A transformer's E-shaped core is open at the bottom, and this part closes its magnetic path. The datum is the middle of the joint plane, z up.

Requirements:
- Meet three limb tips at z = 0, all 82 mm deep: one 58 mm wide at the centre and two 29 mm wide whose outer sides are at x = ±87.
- Carry a peak flux of 3.3 mWb from the centre limb to each side at 50 Hz, at no more than 1.5 T.
- Let two insulating sleeves, 8.8 mm in diameter, pass front to back at x = ±72.5, z = −14.5.
- Stay above the mounting plate, which lies at z = −32.
- Be joined to the limbs along the two outer ends of the seam, where heat cannot reach the coil.

The works needs 5,000 a year.

A plain bar of laminations does the job. The sheets are 0.5 mm M400-50A, stamped and interlocked like any stacked core, and run in the plane of the flux.

The bar is 174 mm long and 82 mm deep to cover the limb tips fully. At 29 mm high it has 2,378 mm², so 3.3 mWb gives 1.39 T gross, with some margin for the coating between sheets. It ends 3 mm above the mounting plate.

The 9 mm holes give the sleeves 0.2 mm of play. They lie under the middle of the outer limbs, where about half the flux has already turned upward, so the steel lost there costs little. At each end a ridge of 1 mm radius stands at the seam as metal for the weld.

The part in build123d (millimetres):

```python
"""I pack."""

from build123d import *

CORE_W = 174
STACK = 82
LIMB = CORE_W / 6
CORE_HOLE = 9
WELD_R = 1
BOLT_X = (CORE_W - LIMB) / 2

with BuildPart() as pack:
    with BuildSketch(Plane.XZ):
        Rectangle(CORE_W, LIMB, align=(Align.CENTER, Align.MAX))
        with GridLocations(CORE_W, 0, 2, 1):
            Circle(WELD_R)
        split(bisect_by=Plane.XZ, keep=Keep.TOP)
        with Locations((0, -LIMB / 2)), GridLocations(2 * BOLT_X, 0, 2, 1):
            Circle(CORE_HOLE / 2, mode=Mode.SUBTRACT)
    extrude(amount=STACK / 2, both=True)

result = pack.part
```
